Emergency stop buttons sit on the four corners of a transfer cart, in sheet-metal noses whose inside is hard to reach once they are welded. The button needs a 22.5 mm panel hole and is clamped from behind by a nut 27 mm across flats; the corner's 4 mm wall has a 42 mm round opening for it, with M3 threads 26.5 mm to either side of the centre. Design the mount between button and wall, for blows of some 500 N on the button and 80 pieces a year.

Since a nut inside the nose is so hard to reach, the button is fixed to a separate plate and wired outside the cart. Then the whole set goes in from the front. The nut measures about 31 mm over its corners and passes the 42 mm opening easily.

The plate is a disc of 3 mm S235, 64 mm across, laser-cut with the 22.5 mm hole in the middle. It overlaps the wall by 11 mm all round, so a blow on the button presses it against the wall, and the two M3 screws carry almost nothing.

The screws are countersunk, which keeps their heads out of the way of a hand that slaps the button. Their heads stay 2 mm inside the rim. Changing a broken button means undoing two screws and pulling the plate out on its cable.

The model, in FreeCAD:

```python
"""Stop plate. The stop button is fixed to it and wired outside the cart."""

import FreeCAD as App
import Part
from FreeCAD import Vector

BUTTON_HOLE = 22.5  # IEC 60947-5-1 panel hole
STOP_PLATE_D, STOP_PLATE_T = 64, 3
STOP_PLATE_SCREWS = [(-26.5, 0), (26.5, 0)]
CLEAR = {3: 3.4, 4: 4.5, 5: 5.5, 6: 6.6, 8: 9, 10: 11, 12: 13.5, 16: 17.5}
COUNTERSINK = {3: 6.7, 10: 22.4, 16: 33.6}  # ISO 10642


def holes(points, d, z0, z1):
    return [Part.makeCylinder(d / 2, z1 - z0, Vector(x, y, z0)) for x, y in points]


def countersunk(z, points, m, through):
    depth = (COUNTERSINK[m] - CLEAR[m]) / 2
    cones = [
        Part.makeCone(CLEAR[m] / 2, COUNTERSINK[m] / 2, depth, Vector(x, y, z - depth))
        for x, y in points
    ]
    return holes(points, CLEAR[m], z - through, z) + cones


plate = Part.makeCylinder(STOP_PLATE_D / 2, STOP_PLATE_T)
for tool in holes([(0, 0)], BUTTON_HOLE, 0, STOP_PLATE_T):
    plate = plate.cut(tool)
for tool in countersunk(STOP_PLATE_T, STOP_PLATE_SCREWS, 3, STOP_PLATE_T):
    plate = plate.cut(tool)

result = plate.removeSplitter()
Part.show(result)
```
